A spraying drone's rotor arm folds back against its body. This piece ends the arm at the hinge. Datum: centre of the joint face, z outward along the arm, y rearward, x square to both.

- Body side: a ring 87.6 (x) by 71.6 mm outside and 81 by 65 inside meets it at z = 0. Ears stand at x ±30 to ±45, at y ±52, on a plate whose face lies at z -13.2.
- Rear pin: 12 mm, along x at y 52, z 0, in bushes of 14 mm outside diameter with 1 mm flanges. The arm swings 94° rearward on it, until this piece meets the plate.
- Front pin: 12 mm, at y -52, z 0, with a flat 1.5 mm from its centre. It must hold the arm, and free it after a quarter turn.
- Arm: tube 60 x 1.5 mm, starting at z 30, with a cross hole along y at z 68 for two 4.8 mm blind rivets.
- A 28.5 mm conduit passes along the axis.
- Load: 400 N upward, 570 mm outboard horizontally; the arm rises 22°.
- Chemical mist; 4,000 a year.

The joint sees 400 × 0.57 = 228 N m on every hard climb, so I forge the collar in 6061-T6 and machine only the faces that fit something, the outside of the socket and the 56 mm way for the conduit. The forging has 3° of draft.

The face is a ring of 96 x 74 mm with a 6 mm wall, which a broken inner edge narrows to 5 mm at the joint; at the top it overlaps its partner by 0.8 mm. The lugs are 57.8 mm wide: between ears 60 mm apart, that leaves room for two 1 mm bush flanges and 0.2 mm of play.

Behind, the lug is a closed eye, reamed to 14 mm. Its heel is left square, and lands on the plate at 94°. In front it is a hook. Its toe starts 2 mm past the pin's centre, so it catches 4 mm of the round pin, yet clears the flat by 0.5 mm once the pin is turned.

The tube sits 58 mm deep in a 60.2 mm socket, which leaves 0.1 mm all round for adhesive; a cross hole takes rivets. It is 4.9 mm, because the rivets may measure 4.88 mm: a hole of their nominal 4.8 mm would be 0.08 mm too small for the thickest. The tube's own cross hole must be 4.9 mm too, which I ask of its designer. The socket is 64 mm outside. At the tube's end it sees about 400 × 542 / 5,590 = 39 MPa.

The model, in build123d:

```python
"""Arm collar. The arm's half of the fold hinge: an eye behind, a hook in front. raw gives the forging."""

import math
from build123d import *

DRAFT = 1
FORGE_DRAFT = 3
STOCK = 0.7
LEAD = 0.5  # lead-in of reamed holes
ARM_D = 60
ARM_WALL = 1.5
ARM_FROM = 30
PIN_Y, PIN_D, KNUCKLE, LOCK_FLAT = 52, 12, 13, 1.5
LUG = 28.9
CUTTER_Y = 40.5  # where the milled faces of ears and lugs run out
ARM_RING = (96, 74, 30, 6)
SOCKET_D, SOCKET_END, SOCKET_RIVET, RIVET_D = 64, 88, 68, 4.8
EDGE_BREAK = 1
CUT, KEEP = Mode.SUBTRACT, Mode.INTERSECT


def tan(angle):
    return math.tan(math.radians(angle))


def outline(corners, r=0, inset=0):
    """A face through corners (x, y) or (x, y, radius), rounded by r and drawn in by inset."""
    if sum(a[0] * b[1] - a[1] * b[0] for a, b in zip(corners, corners[1:] + corners[:1])) < 0:
        corners = corners[::-1]
    points, turns = [Vector(*c[:2]) for c in corners], []
    for k, p in enumerate(points):
        a, b = (p - points[k - 1]).normalized(), (points[(k + 1) % len(points)] - p).normalized()
        half = math.atan2(a.cross(b).Z, a.dot(b)) / 2
        inward = Vector(0, 0, 1).cross(a + b).normalized()
        p += inward * inset / math.cos(half)
        radius = corners[k][2] if len(corners[k]) > 2 else r
        radius = radius and max(radius - inset * math.copysign(1, half), 1.5)
        run, bulge = radius * abs(math.tan(half)), math.copysign(radius / math.cos(half) - radius, half)
        turns.append((p - a * run, p + inward * bulge, p + b * run))
    edges = []
    for turn, following in zip(turns, turns[1:] + turns[:1]):
        if turn[0] != turn[2]:
            edges.append(Edge.make_three_point_arc(*turn))
        if turn[2] != following[0]:
            edges.append(Edge.make_line(turn[2], following[0]))
    return Face(Wire(edges))


def oblong(w, h, x=0, y=0):
    return [(x - w / 2, y - h / 2), (x + w / 2, y - h / 2), (x + w / 2, y + h / 2), (x - w / 2, y + h / 2)]


def rect(w, h, r=0, x=0, y=0):
    return outline(oblong(w, h, x, y), r)


def pad(face, z0, z1, draft=DRAFT, edge=0, bevel=0, mode=Mode.ADD):
    """Extrudes a face from z0 to z1, narrowing by the draft; the far edge is rounded or bevelled."""
    way = math.copysign(1, z1 - z0)
    solid = Solid.extrude(Pos(0, 0, z0) * face, (0, 0, z1 - z0))
    if draft:
        solid = solid.draft([f for f in solid.faces() if abs(f.normal_at().Z) < 0.5], Plane((0, 0, z0), z_dir=(0, 0, way)), draft)
    far = solid.faces().sort_by(Axis.Z)[-1 if way > 0 else 0].edges()
    add(solid.fillet(edge, far) if edge else solid.chamfer(bevel, None, far) if bevel else solid, mode=mode)


def across(face, plane, length, mode=Mode.ADD):
    """Extrudes a face evenly to both sides of a plane."""
    add(Solid.extrude(plane.offset(-length / 2) * face, plane.z_dir * length), mode=mode)


def turned(profile, mode=Mode.ADD):
    """Revolves corners (radius, z) about z."""
    add(Solid.revolve(Plane.XZ * outline(profile), 360, Axis.Z), mode=mode)


def post(d, z0, z1, draft=0, mode=Mode.ADD):
    """A round boss, d across at z0, narrowing toward z1 by the draft."""
    turned([(0, z0), (d / 2, z0), (d / 2 - abs(z1 - z0) * tan(draft), z1), (0, z1)], mode)


def bore(d, z0, z1, draft=0):
    post(d, z0, z1, draft, CUT)


def reamed(d, z0, z1):
    """A fitted hole with a lead-in at z0."""
    way = math.copysign(1, z1 - z0)
    turned([(0, z0), (d / 2 + LEAD, z0), (d / 2, z0 + way * LEAD), (d / 2, z1), (0, z1)], CUT)


def at(point, z=(0, 0, 1), x=None):
    """The place at a point, with its z and x axes."""
    return Plane(point, x_dir=x, z_dir=z).location


raw = False

high, wide, corner, wall = ARM_RING
heel, chin = PIN_Y + KNUCKLE, KNUCKLE * tan(FORGE_DRAFT)
lug = [(28, 0), (PIN_Y - KNUCKLE, 0), (PIN_Y - KNUCKLE + chin, -KNUCKLE + 0.2, 12.5), (heel - chin, -KNUCKLE + 0.2, 12.5), (heel, 0), (heel - chin, KNUCKLE), (28, KNUCKLE)]
with BuildPart() as collar:
    for z in (-KNUCKLE - 1, KNUCKLE + 1):
        pad(rect(2 * LUG + 2, 160), 0, z, FORGE_DRAFT)
    with BuildPart(mode=KEEP):
        with PolarLocations(0, 2):
            across(outline(lug), Plane.YZ, 80)
    pad(rect(high, wide, corner), 0, ARM_FROM - 2, FORGE_DRAFT, edge=9)
    pad(rect(high, wide, corner), 0, -STOCK, FORGE_DRAFT)
    post(wide - 2.4, ARM_FROM - 10, SOCKET_END, FORGE_DRAFT)
    pad(outline(oblong(high, wide), corner, wall), -STOCK, ARM_FROM - 7, FORGE_DRAFT, edge=1.5, mode=CUT)
    if raw:  # the socket is forged solid, with a dimple
        turned([(0, SOCKET_END), (22, SOCKET_END), (19, SOCKET_END - 30, 8), (0, SOCKET_END - 30)], CUT)
    else:
        turned([(SOCKET_D / 2, ARM_FROM - 2), (wide, ARM_FROM - 2), (wide, SOCKET_END), (SOCKET_D / 2, SOCKET_END)], CUT)
        bore(ARM_D - 2 * ARM_WALL - 1, SOCKET_END, 20)
        pad(outline(oblong(high, wide), corner, wall - EDGE_BREAK), 0, 2, 45, mode=CUT)
        pad(rect(high + 1, wide + 1, corner), 0, -1, 0, mode=CUT)
        with Locations([(x * (LUG + 5), y * (CUTTER_Y + 15)) for x in (1, -1) for y in (1, -1)]):
            pad(rect(10, 40, 5), -KNUCKLE - 1, KNUCKLE + 1, 0, mode=CUT)
        pad(rect(80, 16, 0, 0, -PIN_Y - LOCK_FLAT - 0.5 + 8), 0, -KNUCKLE - 1, 0, mode=CUT)  # mouth of the hook
        for y, d in ((PIN_Y, PIN_D + 2), (-PIN_Y, PIN_D)):
            with Locations(at((0, y, 0), (1, 0, 0))):
                reamed(d, LUG, -LUG)
        bore(ARM_D + 0.2, ARM_FROM, SOCKET_END)
        with Locations(at((0, 0, SOCKET_RIVET), (0, 1, 0))):
            bore(RIVET_D + 0.1, -40, 40)  # the rivets measure up to 4.88

result = collar.part
```
